- Hollow head of a human-shaped serving robot. It covers a camera and two eye lights, which stand on a post of their own.
- Datum: the neck's top face, on the post's axis.
- The neck is 100 mm across. Four M4 screws come up through it at ±25.5 mm both ways, into a loose 84 mm plate inside the head.
- The post is 31.75 mm square and reaches 175 mm up. A pad for the camera's carrier, 22 mm wide and 7.9 mm thick, is welded to its front from 119 to 173 mm up, and the head is lowered over both. Cables run beside it.
- The camera looks forward at 146 mm. Its carrier, 154 × 54 mm, is fitted from the front after the head is on.
- A tinted visor covers the face: 212 × 144 mm with bowed edges, 2 mm thick, curved to a 142.5 mm inner radius about a point 146 mm up. It weighs 80 g and must come off without tools.
- The figure calls for a top about 290 mm up.
- Indoors, wiped clean. 300 a year.

The visor's curve suggests a ball, and a ball with a neck is a natural hollow moulding. I mould it in PA6 by rotation, with a 4 mm wall, then trim and paint it. The ball's radius is 143 mm about the visor's own centre, which puts the top at 289 mm. A 12 mm blend leads into the 100 mm neck. Low ear domes bring the width to about 328 mm.

The visor lies in a rebate only 0.5 mm deep, so the wall stays nearly whole behind it and the visor stands 1.5 mm proud. Behind it the face is open, but for an 11 mm ledge all round. That opening is 190 × 122 mm and passes both the loose plate and the camera's carrier. Four 6.1 mm holes in the ledge take magnets, so the visor pulls off by hand.

The neck's floor has a 56 mm hole, which clears the post's 45 mm diagonal and the cables, and four 4.5 mm screw holes. The pad on the post is the tightest to pass: its front corners lie 26.2 mm from the axis, which leaves 1.8 mm.

The part in build123d (millimetres):

```python
"""Head. The origin is the ball's centre, 146 mm above the neck's top face, and the face looks to -Y. NECK_Z and HEIGHT count from the floor."""

import functools
import math
from build123d import *

WALL = 4
NECK_Z = 1311
HEIGHT = 1600
HEAD_R, NECK_R, NECK_BLEND = 143, 50, 12
HEAD_Z = HEIGHT - HEAD_R
EAR_R, EAR_TIP, EAR_BLEND, EAR_TILT = 68, 164, 14, 2.5
VISOR_TOP, VISOR_BOTTOM, VISOR_HALF, VISOR_BULGE, VISOR_BOW, VISOR_R = 66, -78, 106, 9, 6, 20  # from the head's centre
VISOR_SUNK = 0.5
VISOR_GAP = 0.5
VISOR_LEDGE = 11
MAGNET = (6, 3)
MAGNET_X = 60
MAGNET_EDGE = 5
NECK_OPENING = 56
NECK_SCREWS = [(x, y) for x in (-25.5, 25.5) for y in (-25.5, 25.5)]


def both(*places):
    """Each place, and its twin on the other side."""
    return [(side * x, *rest) for x, *rest in places for side in (1, -1)]


CLEAR = {2: 2.4, 2.5: 2.9, 3: 3.4, 4: 4.5, 5: 5.5, 6: 6.6, 8: 9}
HIGH = (Align.CENTER, Align.CENTER, Align.MAX)
UP = (0, 0, 1)
DOWN = (0, 0, -1)


def facing(point, way=UP):
    """The place at a point whose z points that way."""
    return Plane(point, z_dir=way).location


def level(places, z, way=UP):
    return [facing((x, y, z), way) for x, y in places]


def drill(places, d, depth):
    with Locations(*places):
        Cylinder(d / 2, depth, align=HIGH, mode=Mode.SUBTRACT)


def across(y):
    """The upright plane at y, seen from the front."""
    return Plane.XZ.offset(-y)


def visor_outline(grow=0):
    """Bowed on all four sides; about the head's centre."""
    corner, middle = VISOR_HALF - VISOR_BULGE, (VISOR_TOP + VISOR_BOTTOM) / 2
    top, bottom = VISOR_TOP - VISOR_BOW, VISOR_BOTTOM + VISOR_BOW
    with BuildSketch(across(0)) as outline:
        with BuildLine():
            ThreePointArc((-corner, top), (0, VISOR_TOP), (corner, top))
            ThreePointArc((-corner, bottom), (0, VISOR_BOTTOM), (corner, bottom))
            for k in (1, -1):
                ThreePointArc((k * corner, top), (k * VISOR_HALF, middle), (k * corner, bottom))
        make_face()
        fillet(outline.vertices(), VISOR_R)
        if grow:
            offset(amount=grow)
    return outline.sketch


def blend_centre(r1, c2, r2):
    """Where two circles cross, the first about the origin and the second about (c2, 0)."""
    x = (c2 ** 2 + r1 ** 2 - r2 ** 2) / (2 * c2)
    return Vector(x, math.sqrt(r1 ** 2 - x ** 2))


@functools.cache
def head_form(inset=0):
    ball, ear_at = HEAD_R - inset, Vector(EAR_TIP - EAR_R, 0)
    with BuildPart() as ear:
        with BuildSketch():
            centre = blend_centre(HEAD_R + EAR_BLEND, ear_at.X, EAR_R + EAR_BLEND)
            root, rim = centre.normalized() * ball, ear_at + (centre - ear_at).normalized() * (EAR_R - inset)
            with BuildLine():
                RadiusArc((EAR_TIP - inset, 0), rim, inset - EAR_R)
                RadiusArc(rim, root, EAR_BLEND + inset)
                Polyline(root, (root.X, 0), (EAR_TIP - inset, 0))
            make_face()
        revolve(axis=Axis.X)
    with BuildPart() as rebate:
        extrude(visor_outline(VISOR_GAP), amount=200)
        Sphere(HEAD_R - VISOR_SUNK, rotation=(0, 0, 90), mode=Mode.SUBTRACT)
    with BuildPart() as form:
        with BuildSketch(Plane.YZ):
            reach, floor = NECK_R + NECK_BLEND, NECK_Z - HEAD_Z + inset
            centre = Vector(reach, -math.sqrt((HEAD_R + NECK_BLEND) ** 2 - reach ** 2))
            chin, nape = centre.normalized() * ball, centre - Vector(NECK_BLEND + inset, 0)
            with BuildLine():
                ThreePointArc((0, ball), (ball, 0), chin)
                RadiusArc(chin, nape, -NECK_BLEND - inset)
                Polyline(nape, (nape.X, floor), (0, floor), (0, ball))
            make_face()
        revolve(axis=Axis.Z)
        for turn in (0, 180):
            add(ear.part.rotate(Axis.Y, -EAR_TILT).rotate(Axis.Z, turn))
        if not inset:
            add(rebate.part, mode=Mode.SUBTRACT)
    return form.part


def magnet_places():
    """On the ledge behind the visor."""
    r, inward = HEAD_R - VISOR_SUNK, MAGNET_EDGE + VISOR_BOW * (MAGNET_X / (VISOR_HALF - VISOR_BULGE)) ** 2
    spots = [Vector(x, -math.sqrt(r ** 2 - x ** 2 - z ** 2), z) for x, z in both((MAGNET_X, VISOR_TOP - inward), (MAGNET_X, VISOR_BOTTOM + inward))]
    return [facing(spot, spot) for spot in spots]


def lifted(places, by):
    return [place * Pos(0, 0, by) for place in places]


with BuildPart() as part:
    add(head_form())
    add(head_form(WALL), mode=Mode.SUBTRACT)
    extrude(visor_outline(-VISOR_LEDGE), amount=200, mode=Mode.SUBTRACT)
    drill(level([(0, 0)], NECK_Z - HEAD_Z, DOWN), NECK_OPENING, WALL + 1)
    drill(level(NECK_SCREWS, NECK_Z - HEAD_Z, DOWN), CLEAR[4], WALL + 1)
    drill(lifted(magnet_places(), 1), MAGNET[0] + 0.1, WALL + 2)

result = part.part
```
